Our drone's satellite receiver, which also holds the compass, has to stand above the deck near the tail. I need its bracket, 500 a year.

The receiver is a flat puck, 50 mm across, 14 mm high and 32 g, taped on by its underside. That face must be level and 62 mm above the deck. The deck is 1.5 mm aluminium with two M3 nuts, 14 mm apart across the line to the puck. The puck's centre lies 39 mm from the middle between them.

A battery pack and its straps stand on one side, so stay within 25 mm of that line on both sides. The screws must be reachable from above with the puck in place. A hard landing loads everything at about 12 g. Nothing magnetic, please.

The compass rules out steel, so this is aluminium 5052, which bends without cracking. One strip, laser-cut and bent twice, does the whole job without a mould.

I bend it to a Z, not a C. The foot points away from the puck, so the two screws lie 14 mm outside the puck's edge and a driver comes straight down on them. The upright stands 14 mm from the screws, and the top reaches 44 mm from it, along most of the puck's width, for the tape.

The strip is 26 mm wide and 1.5 mm thick. At 12 g the puck weighs 3.8 N. On the 39 mm lever to the screws that is 148 N mm, and the strip beside the two 3.4 mm holes has a section of 7.2 mm³. That gives 21 MPa, far under the alloy's yield. The inner bend radius equals the thickness.

The model, in OpenSCAD:

```openscad
// Aerial bracket.
//
// The origin lies on the deck's top, under the middle of the upright: the nuts are at x = -14, the puck's centre at x = 25.
// MAST_AT is the origin's place on the drone, and MAST_SCREWS are the nuts' places there.

$fn = 96;

SIDES = [1, -1];
CLEAR_M3 = 3.4;
MAST_AT = [-25, 134];
MAST_W = 26;
MAST_H = 62;
MAST_FOOT = 21;
MAST_TOP = 44;
MAST_T = 1.5;
MAST_BEND = 1.5;
MAST_PITCH = 14;
MAST_SCREWS = [for (s = SIDES) [MAST_AT[0] - 14, MAST_AT[1] + s * MAST_PITCH / 2]];

MAST_HOLES = [for (p = MAST_SCREWS) p - MAST_AT];

// Points on an arc about c, from angle a0 to a1.
function arc(c, r, a0, a1, n = $fn / 4) =
    [for (i = [0 : n]) let (a = a0 + (a1 - a0) * i / n) c + r * [cos(a), sin(a)]];

module rods(d, z0, z1, places) {
    for (p = places)
        translate([p[0], p[1], z0])
            cylinder(d = d, h = z1 - z0);
}

// The bent strip's side view (x, z): foot, upright and top.
module strip_profile() {
    outer = MAST_BEND + MAST_T;
    low = [MAST_T / 2 - outer, outer];
    high = [outer - MAST_T / 2, MAST_H - outer];
    polygon(concat(
        [[-MAST_FOOT, 0]],
        arc(low, outer, -90, 0),
        arc(high, MAST_BEND, 180, 90),
        [[MAST_TOP, MAST_H - MAST_T], [MAST_TOP, MAST_H]],
        arc(high, outer, 90, 180),
        arc(low, MAST_BEND, 0, -90),
        [[-MAST_FOOT, MAST_T]]
    ));
}

difference() {
    rotate([90, 0, 0])
        linear_extrude(height = MAST_W, center = true)
            strip_profile();
    rods(CLEAR_M3, -1, 3, MAST_HOLES);
}
```
